The joint where a battery tier's moulded power plug passes through the tier's steel floor has to hold back splashes and a failed cell's gas at up to 2 kPa, at 0 to 40 °C, on 80,000 plugs a year. Measured from the plug's middle, its flange is 86 × 26 mm with 6 mm corners and a lobe of 9.5 mm radius about a point 14 mm to the rear, and it stops 1 mm above the floor on two 8 mm feet with 0.5 mm root radii, 35.5 mm to either side, each held by a screw that comes up through a 4 mm hole in the floor. Three 15.4 mm tubes, 18.5 mm to either side and 14 mm to the rear, and an 18 × 13.5 mm signal insert, 2.5 mm to the front, pass through a single opening in the floor, which leaves 0.6 mm round the tubes and 0.5 mm round the insert.

A 1 mm gap between two flat faces has to be closed round one irregular opening, so I die cut the seal from closed-cell sheet foam; open cells would let water and gas through. It is 1.5 mm thick, and the plug's feet stop it at 1 mm, a squeeze of 33%.

The outline follows the flange and stands 1 mm out all round, so that a gasket stuck on slightly askew still lies under the flange's edge. The narrowest strip that is squeezed lies round the rear lobe, 9.5 − 8.3 = 1.2 mm wide.

The window copies the floor's single opening. Separate holes would leave strips that narrow to 2 mm or less between tubes and insert, with no floor under them.

The feet get their own 9 mm holes: 8 mm plus the two root radii, so that no foam is caught on the radii. About 4 mm of foam remains on either side of each hole, and the screws there are ringed as well.

The part in build123d (millimetres):

```python
"""Plug gasket."""

from build123d import *

ROOT_R = 0.5
CONN_L = 86
CONN_W = 26
CONN_SCREW_X = 35.5
CONTACTS = {"series": (-18.5, 0), "return": (18.5, 0), "earth": (0, 14)}
WELL_D = 15.6
SIGNAL_Y = -2.5
SIGNAL_L = 16
SIGNAL_W = 11.5
GASKET_FREE = 1.5
PLUG_BOSS = 8


def connector_window(round_d):
    """Room for the plug's three tubes."""
    with BuildSketch() as window:
        SlotCenterToCenter(2 * CONTACTS["return"][0], round_d)
        with Locations((0, CONTACTS["earth"][1] / 2)):
            SlotCenterToCenter(CONTACTS["earth"][1], round_d, rotation=90)
    return window.sketch


def plug_window(screw_d):
    """What the plug needs in floor and gasket."""
    with BuildSketch() as window:
        add(connector_window(WELL_D + 1))
        with Locations((0, SIGNAL_Y)):
            RectangleRounded(SIGNAL_L + 3, SIGNAL_W + 3, 0.5)
        with GridLocations(2 * CONN_SCREW_X, 0, 2, 1):
            Circle(screw_d / 2)
    return window.sketch


def connector_flange(width=CONN_W, corner=6):
    with BuildSketch() as flange:
        with Locations((0, -CONN_W / 2)):
            RectangleRounded(CONN_L, width, corner, align=(Align.CENTER, Align.MIN))
        with Locations((0, CONTACTS["earth"][1] / 2)):
            SlotCenterToCenter(CONTACTS["earth"][1], WELL_D + 3.4, rotation=90)
    return flange.sketch


with BuildPart() as gasket:
    with BuildSketch():
        add(connector_flange())
        offset(amount=1)
        add(plug_window(PLUG_BOSS + 2 * ROOT_R), mode=Mode.SUBTRACT)
    extrude(amount=GASKET_FREE)

result = gasket.part
```
